- Drives two rubber track belts side by side from one axle. 400 a year.
- Datum: axle axis, z = 0 on the hull's side, z outward.
- Belts: one 42 wide centred at z = 43, one 35 wide centred at z = 84.5; 6 thick. Their inner faces carry studs 16 across at the root, 12 at the tip, 7 high, 40.2 apart along the belt's mid-thickness.
- Hub: 88 flange with its face at z = 98, 43.8 spigot beyond, six M6 threads on a 70 circle from 30°.
- A swinging plate ends at z = 18. Bolt heads on a 98 flange stand out to z = 35, inside the sprocket.
- Outer side ring for the belt: 224 bore, 260 outside, 2.5 thick, at z = 102.5, with ten holes for M4 on a 242 circle.
- Torque 65 N m, 120 peak. Mud and stones.

Twenty studs at 40.2 mm put the belt's pitch line at a radius of 128 mm, so the drum is 250 mm across. I turn it from 6061-T6 as a cup: an 8 mm wall, open towards the hull so that it passes over the bolted flange, and a 7 mm web that sits on the hub.

It starts at z = 19, 1 mm clear of the swinging plate. Two 260 mm rims, one at the inner edge and one between the lanes, keep the belts apart with 1 mm of side play each. The outer ring is centred on a 223.4 mm step and screwed into the wall.

Each lane has 20 radial holes of 20 mm. They take a 16 mm stud with room for mud and pitch error, go right through so that dirt falls inward, and leave about 17 mm of metal between them at the inside. At 120 N m the belts pull about 940 N in all, shared by the studs in the wrap. Six countersunk M6 hold the web.

The model, in build123d:

```python
"""Sprocket."""

from math import cos, radians, sin
from build123d import *

PITCH = {2: 0.4, 3: 0.5, 4: 0.7, 5: 0.8, 6: 1, 8: 1.25, 10: 1.5}
CLEAR = {2: 2.4, 3: 3.4, 4: 4.5, 5: 5.5, 6: 6.6, 8: 9, 10: 11}
DOWN = (0, 0, -1)
LEFT = (-1, 0, 0)
CUT = Mode.SUBTRACT


def polar(r, angle):
    return r * cos(radians(angle)), r * sin(radians(angle))


def circle(d, count, start=0):
    return [polar(d / 2, start + 360 * k / count) for k in range(count)]


def on_z(z, points):
    return [(x, y, z) for x, y in points]


SPROCKET_R = 125
SPROCKET_HOLES = 20
STUD_HOLE = 20
SHORT_LANE, MAIN_LANE = (22, 64), (67, 102)
SPROCKET_BOLTS = circle(70, 6, 30)
FLANGE_BORE, FLANGE_SCREWS = 224, circle(2 * SPROCKET_R - 8, 10, 9)


def aim(point, way):
    return Location(Plane(origin=point, z_dir=way))


def boss(points, way, d, length, mode=Mode.ADD):
    with Locations(*[aim(p, way) for p in points]):
        Cylinder(d / 2, length, align=(Align.CENTER, Align.CENTER, Align.MIN), mode=mode)


def drill(points, way, d, depth):
    boss(points, way, d, depth, CUT)


def lead_in(points, way, d, size=0.5):
    with Locations(*[aim(p, way) for p in points]):
        Cone(d / 2 + size, d / 2, size, align=(Align.CENTER, Align.CENTER, Align.MIN), mode=CUT)


def tap(points, way, m, depth):
    """A blind thread, and the tap drill's run beyond it."""
    drill(points, way, m, depth)
    drill(points, way, m - PITCH[m], depth + 2 * PITCH[m])


def countersink(points, way, m, depth, d=0):
    """Seat for an ISO 10642 head, on a clearance hole or one of diameter d."""
    d = d or CLEAR[m]
    drill(points, way, d, depth)
    lead_in(points, way, d, 1.12 * m - d / 2)


def spun(points, mode=Mode.ADD):
    with BuildSketch(Plane.XZ) as s:
        Polygon(*points, align=None)
    revolve(s.sketch, Axis.Z, mode=mode)


def turned(z, outside, inside=(), edge=0.5):
    """A round body from z upward: steps of (diameter, up to z) outside and inside, with the outer corners chamfered."""
    def stairs(steps):
        return [(d / 2, h) for (d, top), low in zip(steps, [z] + [s[1] for s in steps]) for h in (low, top)]
    ring = [Vector(p) for p in stairs(outside) + stairs(inside or [(0, outside[-1][1])])[::-1]]
    points = []
    for a, b, c in zip(ring[-1:] + ring, ring, ring[1:] + ring[:1]):
        if edge and b.X and (b - a).cross(c - b).Z > 0 and min((b - a).length, (c - b).length) > 2.4 * edge:
            points += [b + (a - b).normalized() * edge, b + (c - b).normalized() * edge]
        else:
            points.append(b)
    spun([(p.X, p.Y) for p in points])


def stud_holes(radius, count, lane, wall):
    with PolarLocations(0, count):
        drill([(radius + 1, 0, sum(lane) / 2)], LEFT, STUD_HOLE, wall + 2)


d = 2 * SPROCKET_R
with BuildPart() as p:
    turned(19, [(d + 10, 21.5), (d, 64.5), (d + 10, 66.5), (d, 102.5), (FLANGE_BORE - 0.6, 105)], [(d - 16, 98), (44, 105)])
    tap(on_z(102.5, FLANGE_SCREWS), DOWN, 4, 9)
    countersink(on_z(105, SPROCKET_BOLTS), DOWN, 6, 7)
    for lane in (SHORT_LANE, MAIN_LANE):
        stud_holes(SPROCKET_R, SPROCKET_HOLES, lane, 8)

result = p.part
```
